- Closes the top of a milling spindle, guides the drawbar and stops it from coming out. When the bar is unscrewed from a tool, it pushes up against this part and so ejects the tool.
- Datum: the spindle's top face.
- Spindle: M42x1.5 internal thread, 15 deep.
- Drawbar: 28 mm shank through the part; below it a 39 mm collar whose top lies at -13 when a tool is clamped. The collar needs about 1 mm of free play.
- The bar's own spanner hexagon begins at +11 and must stay free.
- Everything must pass through a splined hub with a 53 mm opening.
- Load: up to 20 kN upward with a stuck tool.
- Spins at 1,500 rpm; 60 a year.

The collar's position sets the length below the face: 12 mm, leaving 1 mm of play. That end is the stop. It meets the collar over about 460 mm², so 20 kN presses it at 43 N/mm².

A 28.2 mm bore centres the bar yet lets it turn. The M42x1.5 thread has a relief under the flange, so the 48 mm flange seats squarely on the spindle. The flange also passes the 53 mm opening.

Above it stands a hexagon, 41 across flats, for an ordinary spanner. Its top is at 10 mm, just short of the bar's own hexagon.

Turned from 42CrMo4, for a short thread that is loaded at tool changes, with the hexagon milled and the surface blackened. It goes in with thread lock, since ejecting a tool also tries to turn it.

CAD program (build123d, mm):

```python
"""Drawbar keeper. Screwed into the spindle's end, it centres the drawbar and holds it captive."""

from build123d import *

SLIP = 0.1  # play all round the drawbar, on the radius
SPINDLE_TOP_Z = 245
DRAWBAR_COLLAR_Z = (222, 232)
DRAWBAR_LIFT = 1
DRAWBAR_HEAD_D = 28
KEEPER_THREAD, KEEPER_FLANGE, KEEPER_AF, KEEPER_H = (42, 1.5), (48, 3), 41, 10  # passes through the hub's splines
KEEPER_L = SPINDLE_TOP_Z - DRAWBAR_COLLAR_Z[1] - DRAWBAR_LIFT
CUT = Mode.SUBTRACT


def outline(plane, *corners):
    """A closed outline. A third number rounds that corner, or chamfers it if negative."""
    with BuildSketch(plane) as sketch:
        with BuildLine():
            Polyline(*[corner[:2] for corner in corners], close=True)
        make_face()
        for u, v, size in [corner for corner in corners if len(corner) == 3]:
            vertex = sketch.vertices().sort_by_distance((u, v, 0))[0]
            if size > 0:
                fillet(vertex, size)
            else:
                chamfer(vertex, -size)
    return sketch.sketch


def turned(*corners, zero=0):
    """Half the section of a round piece, as (diameter, height); the height 'zero' becomes the piece's origin."""
    return outline(Plane.XZ, *[(d / 2, z - zero, *edge) for d, z, *edge in corners])


def plug_thread(size, length):
    """The corners, from below, of a fine thread that hangs from a flange at z = 0, with its relief."""
    d, pitch = size
    return (d, -length, -1), (d, -2.5 * pitch), (d - 1.5 * pitch, -1.5 * pitch), (d - 1.5 * pitch, 0, 0.8)


def milled_hexagon(flats, z, height):
    with BuildSketch(Plane.XY.offset(z)) as waste:
        Circle(flats)
        RegularPolygon(flats / 2, 6, major_radius=False, mode=CUT)
    extrude(waste.sketch, height, mode=CUT)


def drawbar_keeper_blank():
    hole, flange_d = DRAWBAR_HEAD_D + 2 * SLIP, KEEPER_FLANGE[0]
    with BuildPart() as blank:
        revolve(turned((hole, -KEEPER_L, -0.5), *plug_thread(KEEPER_THREAD, KEEPER_L), (flange_d, 0), (flange_d, KEEPER_H, -2), (hole, KEEPER_H, -0.5)))
    return blank.part


with BuildPart() as keeper:
    add(drawbar_keeper_blank())
    milled_hexagon(KEEPER_AF, KEEPER_FLANGE[1], KEEPER_H)

result = keeper.part
```
